Grip is what limits our small pipe crawler, so its tyre deserves some thought. It runs in round pipes of 250 to 350 mm bore, wet and often greasy. There the wheels touch the wall on their outer shoulder, not on the flat of the tread.

The wheel is an aluminium disc with a 112 mm land. At the land's inner end is a flange of 126 mm. From the flange's face the land runs 19.5 mm outward, and the tyre may not stand out beyond it. The next wheel on the same side has its axle 156 mm away. The axles turn at 30 rpm and we want at least 12 m a minute. The machine weighs 8 kg, and one wheel may see the full drive torque of 8 N m. Four tyres per machine, 120 a year.

At 30 rpm, 12 m a minute needs at least 127 mm diameter, and the axle spacing allows less than 156. I take 144 mm, which gives about 13.3 m a minute on the shoulder and leaves 12 mm between the tyres. It is 19 mm wide and made of NBR, which stands grease and oil.

Since the shoulder does the work, it is rounded at 12 mm, and the 44 teeth run over it and down the side. The gaps are 4.4 mm wide and 3.5 mm deep on the tread. At least 3 mm of rubber stays under them at the outer side.

The back is flat and sits against the flange. Everything outside narrows from there outward, and the gaps run out at the back, so a simple two-part mould parting at that face releases the tyre. The bore is 112.1 mm, to be bonded on the land. At 8 N m the bond sees 143 N over 6,700 mm², or 0.02 MPa.

The model, in FreeCAD:

```python
"""Toothed tyre. z runs outward along the axle from the crawler's middle plane; the flange's face is at z = 47.5."""

import math
import FreeCAD as App
import Part
from FreeCAD import Vector

S_TYRE_D = 144
S_TEETH = 44
S_TOOTH_GAP = 4.4
S_TOOTH_H = 3.5
S_DISC_D = 112
S_DISC = (45, 67)
S_TYRE_AT = 47.5

crown, seat, side = S_TYRE_D / 2, S_DISC_D / 2 + 0.05, S_DISC[1] - 0.5
axis = Vector(0, 0, 1)

start, end = Vector(crown - 0.1, 0, side - 11), Vector(crown - 9, 0, side)
chord = end - start
rise = 12 - math.sqrt(12**2 - (chord.Length / 2) ** 2)
outward = Vector(chord.z, 0, -chord.x).normalize()
shoulder = Part.Arc(start, (start + end) * 0.5 + outward * rise, end).toShape()
outline = Part.makePolygon([end, Vector(seat, 0, side), Vector(seat, 0, S_TYRE_AT), Vector(crown, 0, S_TYRE_AT), start])
tyre = Part.Face(Part.Wire(outline.Edges + [shoulder])).revolve(Vector(0, 0, 0), axis, 360)
# the seam of the revolved faces lies in a gap, so that no tooth is split
tyre = tyre.rotated(Vector(0, 0, 0), axis, 180 / S_TEETH)

gap = [
    (crown - S_TOOTH_H, S_TYRE_AT),
    (crown + 2, S_TYRE_AT),
    (crown + 2, side + 1),
    (crown - 14, side + 1),
    (crown - 6.5, side - 5.5),
    (crown - S_TOOTH_H - 0.2, side - 11),
]
points = [Vector(x, -S_TOOTH_GAP / 2, z) for x, z in gap]
cutter = Part.Face(Part.makePolygon(points + points[:1])).extrude(Vector(0, S_TOOTH_GAP, 0))
cutters = [cutter.rotated(Vector(0, 0, 0), axis, (i + 0.5) * 360 / S_TEETH) for i in range(S_TEETH)]

result = tyre.cut(cutters)
Part.show(result)
```
